One cover on the robot's forearm carries a circuit board and a valve manifold on its inner face. Everything that breaks through it has to be sealed to IP65 against coolant.

From the cover's middle, x along the arm:
- Cover: aluminium, 186 × 80, corners 12. It sits on a cast rim round a 158 × 54 opening, with M4 screws at x = −86, 0 and 86, y = ±33.5.
- Manifold: 70 × 40, centred at x = 38, its face level with the rim. M4 screws at x = 8 and 68, y = 0. A Ø16 outlet passes through the cover at (38, 0) and an M10 exhaust at (23, 11).
- Board: 64 × 44, centred at x = −40, on posts that must stand directly on the cover. Its screws are sealed in their threads.

The gap under the cover is 1 mm. Yearly need: 25.

The rim and the manifold's face are level, so a single flat gasket can seal both. That saves separate seals at the outlet and the exhaust. It doesn't seal the two manifold screws: their threads run right through the manifold's 8 mm plate, and coolant could creep along them into the forearm. They must go in with thread locker, which seals the threads.

It is NBR rubber, which stands up to oil and coolant. The sheet is 1.2 mm thick and is squeezed to the 1 mm gap, by 17%. A laser cuts it, so a shape with this many holes needs no die.

The outline is the cover's. The only large opening is 76 × 54 mm round the board, which leaves 6 mm at its ends and 5 mm at its sides and lets the posts stand on metal. From there the rubber runs on under the whole manifold.

The outlet's hole is Ø17 and the exhaust's Ø11, with 4.6 mm of rubber left between them. The screw holes are Ø4.5.

The model, in CadQuery:

```python
"""Far gasket. Open only round the board: it runs on under the valves, and seals their holes in the cover.
The cover's middle lies at x = -320, and the rim's face at z = 0."""

import cadquery as cq

RUBBER_SHEET = 1.2
STOP_COLLAR = 6.4  # only for gaskets of foam; this one is rubber
FAR_MIDDLE = -320
FAR_COVER = (186, 80)
FAR_OPENING = (158, 54)
THREADS = {3: (0.5, 3.4, 5.5, 2.5), 4: (0.7, 4.5, 7, 3), 5: (0.8, 5.5, 8.5, 4), 6: (1, 6.6, 10, 5), 8: (1.25, 9, 13, 6),
           10: (1.5, 11, 16, 8), 12: (1.75, 14, 18, 10), 16: (2, 18, 24, 14)}


def grid(width, height, columns=2, rows=2, centre=(0, 0)):
    return [(centre[0] + width * (i / (columns - 1) - 0.5), centre[1] + height * (j / (rows - 1) - 0.5)) for i in range(columns) for j in range(rows)]


FAR_SCREWS = grid(FAR_COVER[0] - 14, FAR_COVER[1] - 13, 3, 2, (FAR_MIDDLE, 0))


def gasket(outer, inner, screws, m, sheet=RUBBER_SHEET):
    """Drawn as cut, before it is squeezed."""
    hole = THREADS[m][1] if sheet == RUBBER_SHEET else STOP_COLLAR + 0.2
    return (
        cq.Workplane("XY").placeSketch(outer).extrude(sheet)
        .cut(cq.Workplane("XY").placeSketch(inner).extrude(sheet))
        .union(cq.Workplane("XY").pushPoints(screws).circle(hole / 2 + 2.8).extrude(sheet))
        .cut(cq.Workplane("XY").pushPoints(screws).circle(hole / 2).extrude(sheet))
    )


def rounded(width, height, corner, centre=(0, 0)):
    return cq.Sketch().push([centre]).rect(width, height).reset().vertices().fillet(corner).reset()


HAND_BOARD = (64, 44)
HAND_BOARD_AT = FAR_MIDDLE - 40
HAND_VALVES_AT = FAR_MIDDLE + 38
HAND_VALVE_SCREWS = [(HAND_VALVES_AT + s * 30, 0) for s in (-1, 1)]
EXHAUST = 10
EXHAUST_AT = (-15, 11)
HAND_VALVE_HOLES = [((HAND_VALVES_AT, 0), 17), ((HAND_VALVES_AT + EXHAUST_AT[0], EXHAUST_AT[1]), EXHAUST + 1)]  # for the outlet and the exhaust

opening = rounded(HAND_BOARD[0] + 12, FAR_OPENING[1], 10, (HAND_BOARD_AT, 0))
seal = gasket(rounded(*FAR_COVER, 12, (FAR_MIDDLE, 0)), opening, FAR_SCREWS + HAND_VALVE_SCREWS, 4)
for (x, y), d in HAND_VALVE_HOLES:
    seal = seal.cut(cq.Workplane("XY").center(x, y).circle(d / 2).extrude(RUBBER_SHEET))

result = seal
```
